Inside the cabinet of a microplate sealer, this shelf hangs on the rear panel and carries the controller, a 140 x 100 mm board. In mm right of the middle seen from behind, forward of the panel's inner face, and up from the bench, the panel offers M3 screws at -106 and 66.5, 171 and 209 up, while the ends of four other M3 screws stand 0.2 out of it at ±47.5, 170.3 and 214.7 up; the board has holes at -69, -4 and 61, 32 and 122 forward, and its underside lies at 167; a 60 mm pillar with an M4 stud, at -87, 32, must end at 221 to hold the cover. A buzzer below reaches 156.5 up, the cover's inside is at -111 and 222.5 up, a tie bar begins at 95 on the right, and 80 are needed a year.

Board and pillar need a level seat while their support is upright, so the shelf is an L with one bend. It is laser-cut from 2 mm 5052 aluminium and bent to an inside radius of 2 mm. Inside the cabinet it needs no coating.

The shelf is 184 mm wide and 133 mm deep, which leaves 11 mm of sheet in front of the board's last holes. Its top is at 161 mm, where a 60 mm pillar reaches 221. Its underside then clears the buzzer by 159 - 156.5 = 2.5 mm.

Six holes of 4.2 mm take pressed-in M3 standoffs, 8 mm long from the shelf's underside. They hold the board 6 mm above the sheet, clear of its solder joints.

The rear flange is 61 mm high to reach both rows of panel screws. Four holes of 4.5 mm in it clear the screw ends that stand out of the panel. Without them the flange would not lie flat.

CAD program (build123d, mm):

```python
"""Board shelf. y = 0 is the rear panel's outer face, 3 mm behind its inner face; z = 0 is the shelf's underside, 159 mm above the bench."""

from build123d import *

UP, DOWN, FRONT, REAR, RIGHT, LEFT = (0, 0, 1), (0, 0, -1), (0, 1, 0), (0, -1, 0), (1, 0, 0), (-1, 0, 0)
BELOW = (Align.CENTER, Align.CENTER, Align.MAX)
CUT = Mode.SUBTRACT


def grid(us, vs):
    return [(u, v) for u in us for v in vs]


def pair(half, middle=0):
    return middle - half, middle + half


CLEAR = {2.5: 2.9, 3: 3.4, 3.5: 3.9, 4: 4.5, 5: 5.5, 6: 6.6}
PANEL_T = 3
SHELF_HOLES = grid((-106, 66.5), (171, 209))
RATING_HOLES = grid(pair(47.5), pair(22.2))
RATING_Z = 192.5
RATING_SEATS = [(x, z + RATING_Z) for x, z in RATING_HOLES]
CUPS = [(-87, 35), (101, 48)]
SHEET_T = 2
SHELF_Z = 159
BOARD_AT = (-4, 80)
BOARD_HOLES = grid((-65, 0, 65), pair(45))


def at(point, way=UP, x=None):
    """A place whose z points along way."""
    return Plane(point, x_dir=x or (FRONT if way in (LEFT, RIGHT) else RIGHT), z_dir=way).location


def on_y(y, points, about=(0, 0)):
    return [(x + about[0], y, z + about[1]) for x, z in points]


def on_z(z, points, about=(0, 0)):
    return [(x + about[0], y + about[1], z) for x, y in points]


def drill(points, way, d, depth, sink=0):
    """Holes into a face that looks along way."""
    with Locations(*[at(p, way) for p in points]):
        Cylinder(d / 2, depth, align=BELOW, mode=CUT)
        if sink:
            Cone(d / 2, sink / 2, (sink - d) / 2, align=BELOW, mode=CUT)


def folded(corners, t, r):
    """Section of a bent sheet: its outside runs through the corners, anticlockwise."""
    points = [Vector(c) for c in corners]
    inward = [(b - a).normalized().rotate(Axis.Z, 90) for a, b in zip(points, points[1:])]
    inner = [p + (m + n) * (t / (1 + m.dot(n))) for p, m, n in zip(points, inward[:1] + inward, inward + inward[-1:])]
    with BuildSketch() as section:
        Polygon(*points, *inner[::-1], align=None)
        for bends, radius in ((inner[1:-1], r), (points[1:-1], r + t)):
            fillet([section.vertices().sort_by_distance(p)[0] for p in bends], radius)
    return section.sketch


with BuildPart() as shelf:
    with BuildSketch(Plane.YZ.offset(-110)):
        add(folded([(PANEL_T, 220 - SHELF_Z), (PANEL_T, 0), (136, 0)], SHEET_T, SHEET_T))
    extrude(amount=184)
    drill(on_y(PANEL_T, SHELF_HOLES, (0, -SHELF_Z)), REAR, CLEAR[3], SHEET_T)
    drill(on_y(PANEL_T, RATING_SEATS, (0, -SHELF_Z)), REAR, 4.5, SHEET_T)
    drill(on_z(0, BOARD_HOLES, BOARD_AT), DOWN, 4.2, SHEET_T)
    drill(on_z(0, CUPS[:1]), DOWN, CLEAR[4], SHEET_T)

result = shelf.part
```
